510,000 a year: the first gear of a toy robot's servo, on the motor shaft.

Take the floor of the gear room as z = 0. The shaft is 1 mm thick and ends at z 2.3. From the floor up it has a straight knurl, 1.08 mm over the crests, which has to carry the torque. The mating wheel is acetal with 29 teeth, module 0.25, 20° pressure angle and profile shift −0.4. It lies at z 0.5 to 2.0, 4.625 mm from the shaft, and its tips are 7.55 mm across. Another wheel's tips pass 1.70 mm from the shaft's axis, and a third wheel covers the shaft from z 3.1.

The motor gives 2.9 mN m at stall and runs at up to 14,000 rpm, in grease. The stage must reduce by about 3.6.

A ratio of 3.6 against 29 teeth gives eight teeth. At module 0.25 the pitch circle is only 2 mm across, so the metal between tooth root and bore is the tight spot. A profile shift of +0.4 matches the wheel and moves the root outward. I also cut the dedendum to 1.15 modules. The root circle is then 1.625 mm, which leaves 0.31 mm round the 1 mm bore and still 0.04 mm under the wheel's tips. The teeth reach a radius of 1.33 mm, clear of the wheel that passes at 1.70.

The pinion is 2.1 mm long, from z 0.2 to the shaft's end, so it overlaps the wheel by 0.3 mm at each side.

It is metal injection moulded in 42CrMo4, solid, with the gate on its axis. Drilling the bore removes the gate's scar. It isn't hardened, because the knurl has to cut into it.

The model, in build123d:

```python
"""Motor pinion. Here z = 0 is its underside, 0.2 mm above the floor of the gear room."""

import math
from collections import namedtuple
from build123d import *

Stage = namedtuple("Stage", "module pinion wheel shift")
STAGES = [Stage(0.25, 8, 29, 0.4), Stage(0.25, 10, 43, 0.4), Stage(0.3, 9, 46, 0.4), Stage(0.4, 9, 37, 0.4)]
BACKLASH, PINION_ADDENDUM, DEDENDUM, MOTOR_DEDENDUM = 0.025, 0.9, 1.25, 1.15  # off each tooth; the others in modules
PINION_L = 2.1
PINION_BORE = 1


def point(a, b, level, axis):
    return Vector(*{"z": (a, b, level), "x": (level, a, b), "y": (a, level, b)}[axis])


def post(d, start, end, draft=0, axis="z"):
    """A cylinder of diameter d along an axis, from start to end; draft, in degrees, makes it a cone that narrows toward end."""
    plane, high = Plane(point(0, 0, start, axis), z_dir=point(0, 0, end - start, axis)), abs(end - start)
    return Solid.make_cone(d / 2, d / 2 - high * math.tan(math.radians(draft)), high, plane) if draft else Solid.make_cylinder(d / 2, high, plane)


class Post(BasePartObject):
    def __init__(self, *sizes, mode=Mode.ADD, **more):
        super().__init__(post(*sizes, **more), mode=mode)


CUT = Mode.SUBTRACT


def polar(r, angle):
    return Vector(r * math.cos(angle), r * math.sin(angle))


def teeth(module, count, shift, dedendum=DEDENDUM):
    """An involute gear of 20 degrees, with a tooth on +x."""
    pitch, alpha = module * count / 2, math.radians(20)
    base, root, tip = pitch * math.cos(alpha), pitch + module * (shift - dedendum), pitch + module * (shift + (PINION_ADDENDUM if shift > 0 else 1))
    involute = lambda angle: math.tan(angle) - angle
    half = lambda r: (module * (math.pi / 2 + 2 * shift * math.tan(alpha)) - BACKLASH) / (2 * pitch) + involute(alpha) - involute(math.acos(min(base / r, 1)))
    flank = [max(base, root), (max(base, root) + 1.5 * tip) / 2.5, tip]
    edges = []
    for k in range(count):
        at, step = 2 * math.pi * k / count, 2 * math.pi / count
        rise, fall = [polar(r, at - half(r)) for r in flank], [polar(r, at + half(r)) for r in reversed(flank)]
        gap = [fall[-1], *([polar(root, at + half(root)), polar(root, at + step - half(root))] if root < base else []), polar(flank[0], at + step - half(flank[0]))]
        edges += [Edge.make_three_point_arc(*rise), Edge.make_line(rise[-1], fall[0]), Edge.make_three_point_arc(*fall), *map(Edge.make_line, gap, gap[1:])]
    return Face(Wire(edges))


def pinion(stage, level, dedendum=DEDENDUM):
    return Pos(0, 0, level) * teeth(stage.module, stage.pinion, stage.shift, dedendum)


blank = False

with BuildPart() as gear:
    extrude(pinion(STAGES[0], 0, MOTOR_DEDENDUM), PINION_L, dir=(0, 0, 1))
    if not blank:
        Post(PINION_BORE, 0, PINION_L, mode=CUT)

result = gear.part
```
